Each of three motors on the crawler is covered by a round tube, 48 mm outside and 44 mm inside. Your part closes the tube's free end and carries the motor's connector.

The connector screws in from outside with an M16 × 1.5 stem, 11 mm long, and seals under its own flange of 20 mm diameter. The back of the motor lies 15.5 mm inside the tube's end. Its leads have to bend round in that space, so leave most of it free.

The joint to the tube must keep out oil and water. It is never opened, because the whole cover comes off at its other end. It bears the connector and a tug on a 6 mm cable, for which 100 N is ample. We need 60 a year.

A joint that is never opened can be bonded, which seals it and needs no screws in a 2 mm tube wall. The cap has a spigot of 43.9 mm, 0.05 mm a side under the bore, and 5 mm long. Less its chamfer, that gives about 620 mm² of bond, so 100 N means only 0.16 MPa.

A 4 mm flange of the tube's own 48 mm diameter stops the cap and ends flush. Spigot and flange together give the M16 thread 9 mm, or six turns. The spigot leaves 10.5 mm to the motor. The stem passes it by 2 mm, so the leads have 8.5 mm at the narrowest place.

I turn it from 6061 bar and tap it through on the axis. The parted end is faced afterwards. Half-millimetre chamfers ease the spigot into the tube, and a thin anodic coat protects it.

The model, in OpenSCAD:

```openscad
// Sleeve cap.

$fn = 96;

LEAD_IN = 0.5;
MID_PORT_M = 16;
SLEEVE_D = 48;
SLEEVE_WALL = 2;
eps = 0.01;

// A turned piece from steps [diameter, from, to], with both ends chamfered.
module stepped(steps, edge = 0.3) {
    side = [for (s = steps, z = [s[1], s[2]]) [s[0] / 2, z]];
    last = len(side) - 1;
    r0 = side[0][0];
    z0 = side[0][1];
    r1 = side[last][0];
    z1 = side[last][1];
    rotate_extrude()
        polygon(concat(
            [[0, z0], [r0 - edge, z0], [r0, z0 + edge]],
            [for (k = [1 : last - 1]) side[k]],
            [[r1, z1 - edge], [r1 - edge, z1], [0, z1]]
        ));
}

difference() {
    stepped([[SLEEVE_D - 2 * SLEEVE_WALL - 0.1, -5, 0], [SLEEVE_D, 0, 4]], edge = LEAD_IN);
    translate([0, 0, -5 - eps])
        cylinder(d = MID_PORT_M, h = 9 + 2 * eps);
}
```
